When a full wheelbarrow is tipped forwards, its load slides onto the tray's overhanging front wall, and two stays prop that wall from the frame; each may see 393 N in compression. The foot sits on a 28 mm frame tube that rises rearward at 27.5 degrees, over a 6.6 mm hole square to the tube. From that hole's top, the bolt hole in the tray wall is 48 mm further back and 264 mm higher, in a 0.45 mm sheet that rises forward at 47.5 degrees, and it is a 9 mm round hole. M6 cup square bolts go in from above at the foot and from inside the tray at the top; 200,000 stays a year, outdoors.

The stay is a strut, so buckling settles its section. A 20 x 3 mm strip, 250 mm long between its bends and taken as hinged, buckles at π² x 210,000 x 45/250² = 1.5 kN, nearly four times the load. Mild steel S235 will do.

Each end is bent to lie flat on its neighbour: the foot along the tube at 27.5 degrees, the tab against the tray's front wall. The inside radius of 3 mm equals the thickness, so the strip bends without cracking.

Both holes are 7 mm square. The tray's round hole can't stop a bolt from turning, so the stay holds the neck there, and at the foot as well. A progressive die pierces, bends and cuts it off. Tumbling takes off the burrs before powder coat.

CAD program (OpenSCAD, mm):

```openscad
/*
Stay. The origin lies on the ground under the wheel's axle, at the middle of the strip's width.

x points to the rear and z up; the top of the frame tube's hole is at x = -41.9, z = 201.3.
*/

$fn = 96;

TYRE_R = 175;
CLIP_T = 2;
CLIP_BOLT = 25;
CLIP_EYE = 25.4;
TUBE_D = 28;
FORK_SLOPE = 27.5;
CORNER_R = 3;
STAY_T = 3;
STAY_SLOPE = 80.5;
STAY_HEEL = 16;
STAY_END = 10;
STAY_BOLT = 22;
STAY_BEND_R = 3;
STAY_W = 20;
TRAY_X = 354;
TRAY_Z = 466;
TRAY_TILT = 2.5;
TRAY_L = 768;
LIP_W = 21;
FRONT_WALL = 45;
SQUARE = 7;
SQUARE_R = 0.5;

BEND_STEPS = 16;
eps = 0.01;

// Points of the side view are [x, z].

// The point of the side view that lies so far along a slope.
function ahead(point, slope, length) =
    point + length * [cos(slope), sin(slope)];

// Where two sloping lines of the side view cross.
function meet(a, slope_a, b, slope_b) =
    let (across = ahead([0, 0], slope_b + 90, 1))
    ahead(a, slope_a, ((b - a) * across) / (ahead([0, 0], slope_a, 1) * across));

AXLE = [0, TYRE_R];
OVER_AXLE = ahead(AXLE, FORK_SLOPE + 90, CLIP_EYE / 2 + CLIP_T + TUBE_D / 2);
FORK = ahead(ahead(OVER_AXLE, FORK_SLOPE, -CLIP_BOLT), FORK_SLOPE + 90, TUBE_D / 2);
TRAY = [TRAY_X, TRAY_Z];
TRAY_FRONT = ahead(TRAY, -TRAY_TILT, LIP_W - TRAY_L / 2);
TAB_SLOPE = 180 - FRONT_WALL - TRAY_TILT;
STAY_TOP = ahead(TRAY_FRONT, TAB_SLOPE, -STAY_BOLT);
STAY_HOLES = [
    ahead(FORK, FORK_SLOPE + 90, STAY_T / 2),
    ahead(STAY_TOP, TAB_SLOPE + 90, STAY_T / 2)
];
HEEL = ahead(STAY_HOLES[0], FORK_SLOPE, STAY_HEEL);
STAY_POINTS = [
    ahead(STAY_HOLES[0], FORK_SLOPE, -STAY_END),
    HEEL,
    meet(HEEL, STAY_SLOPE, STAY_HOLES[1], TAB_SLOPE),
    ahead(STAY_HOLES[1], TAB_SLOPE, STAY_END)
];
END_SLOPES = [FORK_SLOPE, TAB_SLOPE];

// The centre of the bend at a corner of the strip's middle line.
function bend_centre(corner, slope_a, slope_b) =
    let (r = STAY_BEND_R + STAY_T / 2)
    meet(ahead(corner, slope_a + 90, r), slope_a,
         ahead(corner, slope_b + 90, r), slope_b);

// A bend's arc, from one slope to the next.
function bend(corner, slope_a, slope_b, r) =
    let (centre = bend_centre(corner, slope_a, slope_b))
    [for (i = [0 : BEND_STEPS])
        ahead(centre, slope_a + (slope_b - slope_a) * i / BEND_STEPS - 90, r)];

// One face of the strip in the side view, with bends of radius r.
function face_line(r) =
    let (out = r - STAY_BEND_R - STAY_T / 2)
    concat(
        [ahead(STAY_POINTS[0], FORK_SLOPE - 90, out)],
        bend(STAY_POINTS[1], FORK_SLOPE, STAY_SLOPE, r),
        bend(STAY_POINTS[2], STAY_SLOPE, TAB_SLOPE, r),
        [ahead(STAY_POINTS[3], TAB_SLOPE - 90, out)]
    );

function reversed(points) =
    [for (i = [len(points) - 1 : -1 : 0]) points[i]];

// A place whose x runs up the slope and whose z stands square on it.
module station(point, slope) {
    translate([point[0], 0, point[1]])
        rotate([0, -slope, 0])
            children();
}

// The room for a bolt's neck, so deep to each side of its place.
module square_hole(depth) {
    linear_extrude(2 * depth, center = true)
        offset(r = SQUARE_R)
            offset(delta = -SQUARE_R)
                square(SQUARE, center = true);
}

// What the rounding takes off the corners of an end that faces x.
module end_corners() {
    linear_extrude(STAY_T + 2 * eps, center = true)
        for (side = [0, 1])
            mirror([0, side])
                translate([-CORNER_R, STAY_W / 2 - CORNER_R])
                    difference() {
                        square(CORNER_R + eps);
                        circle(CORNER_R);
                    }
}

module stay() {
    difference() {
        rotate([90, 0, 0])
            linear_extrude(STAY_W, center = true)
                polygon(concat(
                    face_line(STAY_BEND_R + STAY_T),
                    reversed(face_line(STAY_BEND_R))
                ));

        station(STAY_POINTS[0], FORK_SLOPE + 180)
            end_corners();
        station(STAY_POINTS[3], TAB_SLOPE)
            end_corners();

        for (i = [0, 1])
            station(STAY_HOLES[i], END_SLOPES[i])
                square_hole(STAY_T);
    }
}

stay();
```
